Each load wheel of a driverless stacker turns on two ball bearings, 25 x 62 x 17, on a fixed axle. Something must hold the two inner rings apart so that side forces do not squeeze the balls.

- Axle: 24.98 diameter, plain between the bearings.
- Outer rings sit against shoulders in the wheel, 59 apart.
- Inner rings are 36 across at their faces; seals begin outside that.
- The wheel is hollow to 54 diameter between the shoulders.
- Side force when the truck turns: 6 kN (half of a 1,250 kg wheel load).
- Damp factory floors.
- 240 a year.

A plain tube between the inner rings is enough, turned from mild steel bar and zinc-plated against damp.

Length is the size that matters. It is 59, the same as the distance between the wheel's shoulders, so inner and outer rings stay in line and the bearings carry no preload.

The outside is 32, which bears on the inner rings and stays 2 short of the seals all round. The bore is 25.2, so the sleeve slides over the axle without needing a fit. That leaves a wall of 3.4 and a section of 305 mm². The 6 kN side force presses it with 20 MPa, so a better steel would gain nothing.

CAD program (FreeCAD, mm):

```python
"""Wheel sleeve."""

import FreeCAD as App
import Part
from FreeCAD import Vector

HALF_WIDTH = 685
LEG_X = 510
LEG_T = 25
LEG_GAP = HALF_WIDTH - LEG_X - 2 * LEG_T
WELD_PLAY = 1  # end play of what turns between two welded plates
WHEEL_BEARING = (25, 62, 17)
LINK_T = 10
WHEEL_SPACER = 5
LINK_GAP = LEG_GAP - 2 * (LINK_T + WELD_PLAY)
BEARING_SPAN = LINK_GAP - 2 * WHEEL_SPACER

bore = 25
d = 32
length = BEARING_SPAN - 2 * WHEEL_BEARING[2]

sleeve = Part.makeCylinder(d / 2, length)
hole = Part.makeCylinder(bore / 2 + 0.1, length + 2, Vector(0, 0, -1))

result = sleeve.cut(hole)
Part.show(result)
```
